Design the gripper that cocks and releases the impact body of a hardness tester. Datum: the end face of a fixed bush, 4.1 bore, which stops the gripper's rear. Distances run forward.

The body's anchor has a 1.6 mm neck and a 2.3 mm head, 1.4 long, square underneath and tapered to 1.3 at its end. It must be held with the underside of its head at 26.5, against 1.1 N, and may run back 1.7 mm from there. A release pin comes through from the rear: 1.1 mm tip 1.3 long, then a cone growing to 2 mm over 2 mm. Its tip rests at 23.4 and advances 1.6. Release must come before that ends, with no side push. A 4 mm catch tube, threaded M4 x 0.5 behind a 3.3 mm tip 2 mm long, pushes and pulls the gripper; its end sits at 6.5. Everything slides through a spring 5.8 inside, unlubricated, for thousands of shots. We build 3,000 a year.

Thousands of openings call for a springy metal, so I turn this from beryllium copper and saw two crossed slits, 0.5 wide and 20 long, to make four jaws.

The hooks close to 1.8 mm. They overlap the 2.3 head by 0.25 and are square inside, so the pull does not open them. A flared mouth leads the anchor in. The 2.7 mm chamber is 4 long, room for the head and its overrun.

Behind it is a 1.3 mm throat. The pin's cone must open this to about 1.7 before the hooks clear the head, which happens after 1.1 mm of its 1.6. All four jaws move alike. They are 3.7 across with 0.35 mm walls. At the end of the pin's travel the throat is open to 1.9 and they see about 190 MPa at the root, well within this alloy's strength.

The collar is 5.2 across to slip through the spring, with a tapered rear so it does not catch on the coils going back. It holds the M4 thread and a step where the tube's tip seats.

The part in build123d (millimetres):

```python
"""Collet. z = 0 is the mouth of the hooks, 27.5 forward of the bush's end face; Z runs rearward, to that face."""

from math import radians, tan
from build123d import *

DRILL_POINT = tan(radians(31)) / 2  # depth of a 118 degree point for each mm of diameter
PITCH = 0.5
EDGE = 0.3
COLLET_L, COLLAR_D, COLLAR_Z, COLLAR_END_D, COLLAR_LEAD = 27.5, 5.2, 20.5, 4.8, 0.8
JAW_D, JAW_BORE, SLIT_W, SLIT_L = 3.7, 3, 0.5, 20  # 1.3 N spread the four jaws
HOOK_D, HOOK_Z, CHAMBER_D, CHAMBER_L, THROAT_D, THROAT_Z = 1.8, 1, 2.7, 4, 1.3, 5.6
CATCH_D = 4
SCREWED_IN = 4.5
CATCH_TIP_L = 2
TAPPED = SCREWED_IN + 2 * PITCH
THROAT_POINT_Z, CATCH_SEAT_Z = THROAT_Z + (JAW_BORE - THROAT_D) * DRILL_POINT, COLLET_L - SCREWED_IN - CATCH_TIP_L
CUT = Mode.SUBTRACT


def rod(d, z0, z1, mode=Mode.ADD):
    with Locations((0, 0, (z0 + z1) / 2)):
        Cylinder(d / 2, z1 - z0, mode=mode)


def cone(d0, d1, z0, z1, mode=Mode.ADD):
    with Locations((0, 0, (z0 + z1) / 2)):
        Cone(d0 / 2, d1 / 2, z1 - z0, mode=mode)


def rim(builder, d, z):
    """The circular edge of that diameter at that height."""
    return [e for e in builder.edges().filter_by(GeomType.CIRCLE) if abs(2 * e.radius - d) + abs(e.arc_center.Z - z) < 1e-4]


with BuildPart() as collet:
    rod(JAW_D, 0, COLLAR_Z)
    rod(COLLAR_D, COLLAR_Z, COLLET_L - COLLAR_LEAD)
    chamfer(rim(collet, COLLAR_D, COLLAR_Z), EDGE)
    cone(COLLAR_D, COLLAR_END_D, COLLET_L - COLLAR_LEAD, COLLET_L)  # slips back through the impact spring
    cone(HOOK_D + HOOK_Z, HOOK_D, 0, HOOK_Z / 2, CUT)  # leads the anchor in
    rod(HOOK_D, 0, HOOK_Z, CUT)
    rod(CHAMBER_D, HOOK_Z, HOOK_Z + CHAMBER_L, CUT)
    rod(THROAT_D, 0, THROAT_Z, CUT)  # the release pin spreads the jaws here
    cone(THROAT_D, JAW_BORE, THROAT_Z, THROAT_POINT_Z, CUT)
    rod(JAW_BORE, THROAT_POINT_Z, COLLET_L, CUT)
    rod(CATCH_D - PITCH, CATCH_SEAT_Z, COLLET_L, CUT)
    rod(CATCH_D, COLLET_L - TAPPED, COLLET_L, CUT)
    with PolarLocations(0, 2, angular_range=180):
        Box(2 * COLLAR_D, SLIT_W, 2 * SLIT_L, mode=CUT)

result = collet.part
```
